Design the finger lever for the latch of a roll-out wafer carriage. It stands crosswise in the hub of the latch's shaft, which is 9.5 mm across and has a 5 mm hole right through.

From the shaft's axis, the lever swings from 9° left of upright, open, to 23° right, shut. Shutting takes about 0.3 N m, and a finger should manage that with less than 10 N. The chuck's shield plate has its front edge 6.6 mm behind the lever's centreline, between 23.5 and 30 mm above the axis. I'd like the tip to show above it in both positions. The wafer's face is 57 mm up; stay 10 mm below that, as the probes work there.

Gloved hands catch on such things: it has to survive 150 N sideways at its tip without bending, and the same as a pull. Clean room, wiped with isopropanol, 150 a year.

A plain round pin does this job, so I take 5 mm bright bar and turn only its ends. It stands 32 mm out of the hub, which puts the tip 36.75 mm from the axis. Shutting then takes 0.3 / 0.03675 = 8 N. When shut, the tip is 36.75 x cos 23° = 33.8 mm up, just above the shield.

The 150 N decide the material. At the hub's surface they bend the 4.97 mm spigot with 150 x 32 = 4,800 N mm, or 4,800 / 12.05 = 398 MPa. Annealed 303 yields at about 240 MPa and would stay bent; 17-4PH aged to H1150 stands about 725 MPa.

The spigot is 8.5 mm long and ends 1 mm inside the hub's far side. It is 0.03 mm thinner than its hole, which leaves room for retaining compound. A 150 N pull loads that film with 150 / (π x 4.97 x 8) = 1.2 MPa. Both ends are chamfered 0.5 mm: one finds the hole, the other meets the glove.

The model, in OpenSCAD:

```openscad
// Latch lever. Z runs along it to the tip; z = 0 is the hub's surface, 4.75 mm from the shaft's axis.

$fn = 96;

SLIP = 0.03;
LEAD_IN = 0.5;
LEVER_D = 5;
LEVER_L = 32;
LEVER_SPIGOT_L = 8.5;

r = LEVER_D / 2;
spigot = (LEVER_D - SLIP) / 2;

// Revolves a profile of (radius, z) about Z.
module turned(profile) {
    rotate_extrude() polygon(profile);
}

module lever() {
    turned([
        [0, -LEVER_SPIGOT_L],
        [spigot - LEAD_IN, -LEVER_SPIGOT_L],
        [spigot, LEAD_IN - LEVER_SPIGOT_L],
        [spigot, 0],
        [r, 0],
        [r, LEVER_L - LEAD_IN],
        [r - LEAD_IN, LEVER_L],
        [0, LEVER_L]
    ]);
}

lever();
```
